- Carries the hinge of a tilting cab on a 1:14 excavator and closes the body behind it. One per machine, 100 a year.
- Datum: deck top, cab centre-line and hinge axis.
- Hinge: axis 60 mm above the deck, with lugs 29 mm each side of centre. The cab's flat rear wall is 5 mm ahead of the axis and tips back 30 degrees.
- Roof cover: underside 88.5 mm up, front edge 23 mm behind the axis.
- Tilt cylinder: passes through on the centre-line, 14 to 17 mm above the deck. It is fitted from the front, raised 3 mm, with elbows standing 14.5 mm above its axis. Its pin's fastenings reach up to 14.2 mm to the side.
- Sideways room: 53 mm right, 38 mm left.
- Load at the hinge: about 20 N forward; about 236 N if the cab jams.

One sheet can carry the hinge and close the gap, so I laser-cut and bend 3 mm S235 steel, which welds to the deck and takes paint.

It stands upright 5 mm behind the hinge axis. At 66 mm above the deck it bends back by about 40 degrees, with a 3 mm inside radius, and ends 1.5 mm under the roof cover. If it went straight up, the cab's rear wall would hit it when tipped by 30 degrees.

The window is 32 mm wide, which clears the pin's fastenings by at least 1.8 mm a side. It reaches from 3 to 34 mm above the deck, so the cylinder passes with its elbows on.

The two legs beside the window are 44 mm wide together. At 20 N they see 20 × 57 / 66 = 17 MPa. Nobody at the radio feels a jam, so they must also stand the 236 N of a jammed cab. They then see 236 × 57 / 66 = 204 MPa, below S235's yield of 235 MPa. In 2 mm DC01 they would see about 460 MPa and bend, as that steel yields at 280 MPa at most.

CAD program (build123d, mm):

```python
"""Cab bulkhead. x runs forward, y to the left, z up.

The deck's top is at z = 112, the cab's centre-line at y = 76, the hinge axis at x = 37, z = 172.
"""

import math
from functools import cache
from build123d import *

def polar(r, angle, about=(0, 0)):
    return about[0] + r * math.cos(math.radians(angle)), about[1] + r * math.sin(math.radians(angle))


def heading(a, b):
    return math.degrees(math.atan2(b[1] - a[1], b[0] - a[0]))


X = Vector(1, 0, 0)
Y = Vector(0, 1, 0)
CUT = Mode.SUBTRACT
DECK_Z = 108
DECK_T = 4
DECK_TOP = DECK_Z + DECK_T
ROOF_Z = 202
CAB_Y = 76
BULKHEAD_SECTION = [(32, DECK_TOP), (32, 178, 3), (14, ROOF_Z - 3)]  # the front face; the sheet lies behind it


def rounded_edges(points, radii, closed):
    """Lines from point to point, with a tangent arc at each corner that has a radius."""
    edges, turns, n = [], [], len(points)
    for k, (p, r) in enumerate(zip(points, radii)):
        if r and (closed or 0 < k < n - 1):
            a, b = (points[k - 1] - p).normalized(), (points[(k + 1) % n] - p).normalized()
            half = math.radians(a.get_angle(b)) / 2
            turns.append((p + a * (r / math.tan(half)), p + (a + b).normalized() * (r / math.sin(half) - r), p + b * (r / math.tan(half))))
        else:
            turns.append((p, None, p))
    for k, (start, middle, end) in enumerate(turns):
        if middle is not None:
            edges.append(Edge.make_three_point_arc(start, middle, end))
        if (closed or k < n - 1) and (turns[(k + 1) % n][0] - end).length > 1e-6:
            edges.append(Edge.make_line(end, turns[(k + 1) % n][0]))
    return edges


def outline(points):
    """A sketch through corners (u, v) or (u, v, radius)."""
    if not isinstance(points, (list, tuple)):
        return points
    return Face(Wire(rounded_edges([Vector(*p[:2]) for p in points], [p[2] if len(p) > 2 else 0 for p in points], True)))


def rect(u0, u1, v0, v1, r=0):
    return [(u0, v0, r), (u1, v0, r), (u1, v1, r), (u0, v1, r)]


def strip(path, t):
    """The section of a bent sheet: it lies left of the path, whose corners give the inside radii."""
    near, far = [], []
    for k, p in enumerate(path):
        before = heading(path[k - 1], p) if k else heading(p, path[1])
        turn = (heading(p, path[k + 1]) - before + 180) % 360 - 180 if k < len(path) - 1 else 0
        r = p[2] if len(p) > 2 else 0
        near.append((*p[:2], r and r + t * (turn > 0)))
        far.append((*polar(t / math.cos(math.radians(turn / 2)), before + turn / 2 + 90, p), r and r + t * (turn < 0)))
    return near + far[::-1]


def side(sketch, y0, y1, mode=Mode.ADD):
    """Extrudes a sketch in (x, z)."""
    extrude(Plane.XZ.offset(-y0) * outline(sketch), amount=y1 - y0, dir=Y, mode=mode)


def front(sketch, x0, x1, mode=Mode.ADD):
    """Extrudes a sketch in (y, z)."""
    extrude(Plane.YZ.offset(x0) * outline(sketch), amount=x1 - x0, dir=X, mode=mode)


@cache
def make_cab_bulkhead():
    with BuildPart() as p:
        side(strip(BULKHEAD_SECTION, 3), CAB_Y - 40, CAB_Y + 36)  # S235, for a jammed cab
        front(rect(CAB_Y - 16, CAB_Y + 16, DECK_TOP + 3, 146, 3), 25, 35, CUT)
    return p.part


result = make_cab_bulkhead()
```
